Between the right front wheel and the swinging rear leg of a standing platform, a cover closes the bay with motor and electronics. Places are millimetres outward from the machine's middle, behind the front axle, and up from the ground. M4 threads face outward at (270, 160, 78), (270, 198, 68) and (292, 67, 181), and inward at (139, 110, 123) and (139, 252, 110). The front cover's edge runs 0.6 short of a line through (191, 21, 235), (156, 88, 228), (135, 88, 196) and (135, 82, 80); the wheel guard's from (191, 21, 235) through (305, 33, 213) to (297, 140, 68), and it is to be one with this cover. The leg turns on an upright pin at (240, 346) inside a round knuckle of 33 radius. The leg's flat roof, at height 130, reaches 76 from the pin and passes under this cover's rear edge. A brake handle, 7 thick with a 14 ball, comes out of the inner side near (135, 132, 163) and swings 15 each way. Expect knocks, no steady load. Twenty a year.

The cover wraps over the bay from the outer sill to the rider's foot well, about 170 × 320 × 185 mm. With 20 a year it is sintered from PA12 and painted; its undercuts would need a mould with slides.

Flat facets with a 3 mm wall join the given edges. It stands back 0.6 mm from its joint with the front cover and meets the wheel guard without a gap, for glue. The front cover stands back as much, so the seam between them is 1.2 mm wide, narrowing to 0.6 mm at the wheel guard's corner. At the rear its mouth follows the leg's knuckle, with corners 34 to 38 mm from the pin, and its upper edge passes 3 mm above the leg's roof, so the leg can turn.

Five 12 mm bosses reach from the wall to the threaded faces, so tightening a screw doesn't bend the skin. Each has a 4.5 mm hole, with 3.6 mm of plastic under the head. The three outer ones have an 8.6 mm counterbore; the two in the foot well are only 0.6 mm high, and their screw heads lie on the skin.

A fan-shaped opening follows the brake handle's swing with about 1 mm of play.

CAD program (FreeCAD, mm):

```python
"""Side cover right. x runs to the rider's left, so this cover lies at negative x; y runs rearward from the front axle, z up from the ground."""

import FreeCAD as App
import Part
from FreeCAD import Vector
from math import cos, radians, sin


def polar(r, angle, centre=(0, 0)):
    return centre[0] + r * cos(radians(angle)), centre[1] + r * sin(radians(angle))


HEAVY = 4.76
WALL = 3  # printed covers
SEAM = 0.6  # by which each cover stands back from their common joint
CLEAR = {3: 3.4, 4: 4.5, 5: 5.5, 6: 6.6, 8: 9}  # clearance holes by thread
WHEEL_R = 96
WHEELBASE = 555
RAIL_X = 214
GEARBOX_T = 54
GEARBOX_NECK = 38
MOTOR_L = 80
BRAKE_L = 28
MOTOR_AXIS = -HEAVY - GEARBOX_T / 2
MOTOR_END = GEARBOX_NECK + MOTOR_L
BRAKE_PLUG = {0: (24, -55), WHEELBASE: (24, -20)}  # by axle; the brake's hand release stands opposite
FREEWHEEL_PIVOT = 12
FREEWHEEL_SWING = 24
FREEWHEEL_W = 8
FREEWHEEL_L = 18
FREEWHEEL_STALK = {0: 70, WHEELBASE: 22}  # by axle; the handles stand out of the covers' inner faces
WALL_X = 139
POD_X = 270
MUDGUARD_X = 292
MUDGUARD_FOOT = (126, 55)
MUDGUARD_LEAN = 17
MUDGUARD_SCREW = (138, 20)
WELL_X = WALL_X - 3.6
SKIN = {
    "nose top": (16, -78, 157), "nose side": (88, -74, 116), "apron": (172, -62, 116), "apron end": (191, -62, 134),
    "shoulder": (84, -42, 259), "brow": (172, -18, 258), "crown": (114, 78, 256), "nape": (84, 78, 257), "temple": (156, 88, 228),
    "back in": (84, 78, 80), "back out": (WELL_X, 82, 80), "back mid": (WELL_X, 88, 196),
    "guard front": (187, -45, 223), "guard rear": (191, 21, 235), "guard tip": (305, 33, 213), "guard foot": (297, 140, 68),
    "lip in": (203, -54, 207), "lip out": (306, 22, 200), "lip foot": (204, -62, 131), "lip heel": (299, 125, 66),
    "flank": (291, 147, 186), "sill": (289, 192, 50), "sill end": (261, 295, 50), "haunch": (251, 292, 159),
    "ridge": (152, 209, 178), "ridge end": (152, 333, 143), "well top": (WELL_X, 209, 160), "well end": (WELL_X, 343, 135), "well foot": (WELL_X, 343, 80),
    "gate top": (258, 317, 135), "gate foot": (262, 315, 50),
}
FRONT_COVER = [
    ("nose top", "nose side", "shoulder"), ("nose side", "apron", "shoulder"), ("apron", "brow", "shoulder"), ("apron", "apron end", "guard front", "brow"),
    ("shoulder", "brow", "crown", "nape"), ("brow", "temple", "crown"), ("brow", "guard front", "guard rear"), ("brow", "guard rear", "temple"),
    ("back mid", "crown", "temple"), ("back mid", "back out", "back in", "nape", "crown"),
]
WHEEL_GUARD = [
    ("guard front", "guard tip", "guard rear"), ("guard front", "lip in", "lip out", "guard tip"),
    ("guard front", "apron end", "lip foot", "lip in"), ("guard tip", "lip out", "lip heel", "guard foot"),
]
SIDE_COVER = [
    ("guard rear", "guard tip", "flank"), ("guard rear", "flank", "temple"), ("temple", "flank", "ridge"),
    ("ridge", "flank", "haunch"), ("ridge", "haunch", "ridge end"),
    ("guard tip", "guard foot", "flank"), ("flank", "guard foot", "sill"), ("flank", "sill", "sill end", "haunch"),
    ("haunch", "sill end", "gate foot", "gate top"), ("gate top", "well end", "ridge end", "haunch"),
    ("temple", "ridge", "well top", "back mid"), ("ridge", "ridge end", "well end", "well top"), ("well top", "well end", "well foot", "back out", "back mid"),
]
GUARD_JOINT = ("guard rear", "guard tip", "guard foot")
SIDE_SCREWS, WELL_SCREWS = [(160, 78), (198, 68)], [(110, 123), (252, 110)]
BOSS, SEAT = 12, 3.6  # screw bosses in the covers: diameter, and plastic left under the head


def rod(d, start, way, length):
    """A round boss or hole."""
    return Part.makeCylinder(d / 2, length, start, way)


def shell(corners, facets, neighbours=(), seam=0, glued=()):
    """A faceted cover of even wall. Facets run anticlockwise as seen from outside; the neighbours' facets mitre its rim, with a seam except at the glued corners."""
    fan = lambda faces: [(f[0], f[k], f[k + 1]) for f in faces for k in range(1, len(f) - 1)]
    at = {name: Vector(*p) for name, p in corners.items()}
    own, whole = fan(facets), fan([*facets, *neighbours])
    sides = [(t[k], t[(k + 1) % 3]) for t in own for k in range(3)]
    rim = [(a, b) for a, b in sides if (b, a) not in sides]
    normal = lambda t: (at[t[1]] - at[t[0]]).cross(at[t[2]] - at[t[0]]).normalize()
    outer, inner = {}, {}
    for name in sorted({n for t in own for n in t}):
        normals, inward = [normal(t) for t in whole if name in t], Vector()
        for _ in range(12):
            step = sum((n * (-WALL - n.dot(inward)) for n in normals), Vector())
            inward = inward + step * (1 / len(normals))
        back = sum((normal(t).cross(at[b] - at[a]).normalize() for a, b in rim if name in (a, b) for t in own if a in t and b in t), Vector())
        outer[name] = at[name] + (back * (2 * seam / max(back.Length**2, 0.6)) if back.Length and name not in glued else Vector())
        inner[name] = outer[name] + inward
    triangles = [[outer[n] for n in t] for t in own] + [[inner[n] for n in reversed(t)] for t in own]
    for a, b in rim:
        if a < b:
            triangles += [[outer[b], outer[a], inner[b]], [outer[a], inner[a], inner[b]]]
        else:
            triangles += [[outer[b], outer[a], inner[a]], [outer[b], inner[a], inner[b]]]
    solid = Part.Solid(Part.Shell([Part.Face(Part.makePolygon([*t, t[0]])) for t in triangles]))
    if solid.Volume < 0:
        solid.reverse()
    return solid


def to_skin(corners, facets, start, way, d=BOSS):
    """A boss from start along way, up to the middle of the cover's wall."""
    hits = []
    for t in ([Vector(*corners[n]) for n in (f[0], f[k], f[k + 1])] for f in facets for k in range(1, len(f) - 1)):
        n = (t[1] - t[0]).cross(t[2] - t[0]).normalize()
        if n.dot(way) > 0.1:
            run = n.dot(t[0] - start) / n.dot(way)
            if run > 0 and all(n.dot((t[(k + 1) % 3] - t[k]).cross(start + way * run - t[k])) >= 0 for k in range(3)):
                hits.append((run, n))
    run, n = min(hits, key=lambda hit: hit[0])
    beyond = Part.makeCylinder(200, 200, start + way * run - n * (WALL / 2), n)
    return rod(d, start, way, run + 2 * d).cut(beyond)


def screw_well(start, way):
    """The hole and counterbore of an M4 cover screw; start lies on the steel that it goes into."""
    return [rod(CLEAR[4], start - way, way, 40), rod(8.6, start + way * SEAT, way, 40)]


def pos(x, y, z):
    return App.Placement(Vector(x, y, z), App.Rotation())


def turn_x(angle):
    return App.Placement(Vector(), App.Rotation(Vector(1, 0, 0), angle))


def drive_frame(s, y, plug=(0, 0)):
    """The axes of the gearmotor on side s of the axle at y, turned about the motor until a plug stands where it should."""
    toward = 1 if y == 0 else -1
    axes = App.Rotation(Vector(0, toward, 0), Vector(0, 0, s * toward), Vector(s, 0, 0))
    frame = App.Placement(Vector(s * RAIL_X, y, WHEEL_R), axes)
    return frame * pos(0, 0, MOTOR_AXIS) * turn_x(-s * toward * plug[1]) * pos(0, 0, -MOTOR_AXIS)


FREEWHEEL = pos(MOTOR_END + BRAKE_L / 2, 0, MOTOR_AXIS - FREEWHEEL_PIVOT) * turn_x(180)  # on the brake: z along its hand release, at half swing


def freewheel_way(brake, length, play):
    """The room that a brake's hand release sweeps."""
    half = FREEWHEEL_W / 2 + play
    tips = [Vector(*polar(length, 90 + k * FREEWHEEL_SWING / 2), 0) for k in (-1, 1)]
    fan = Part.Face(Part.makePolygon([Vector(), *tips, Vector()])).makeOffset2D(half)
    depth = half + 0.1
    room = fan.translated(Vector(0, 0, -depth)).extrude(Vector(0, 0, 2 * depth))
    return room.transformed((brake * FREEWHEEL * turn_x(90)).toMatrix())


MUDGUARD = pos(0, *MUDGUARD_FOOT) * turn_x(90 + MUDGUARD_LEAN)
ARCH_SCREW = tuple(MUDGUARD.multVec(Vector(0, *MUDGUARD_SCREW)))[1:]


def make_side_cover_left():
    cover = shell(SKIN, SIDE_COVER, FRONT_COVER + WHEEL_GUARD, SEAM, GUARD_JOINT).removeSplitter()
    for x, way, screws in ((POD_X, Vector(1, 0, 0), SIDE_SCREWS), (MUDGUARD_X, Vector(1, 0, 0), [ARCH_SCREW]), (WALL_X, Vector(-1, 0, 0), WELL_SCREWS)):
        for y, z in screws:
            start = Vector(x, y, z)
            cover = cover.fuse(to_skin(SKIN, SIDE_COVER, start, way)).removeSplitter()
            for hole in screw_well(start, way):
                cover = cover.cut(hole).removeSplitter()
    room = freewheel_way(drive_frame(1, 0, BRAKE_PLUG[0]), FREEWHEEL_L + FREEWHEEL_STALK[0], 0.5)
    return cover.cut(room).removeSplitter()


part = make_side_cover_left()

result = part.mirror(Vector(0, 0, 0), Vector(1, 0, 0))
Part.show(result)
```
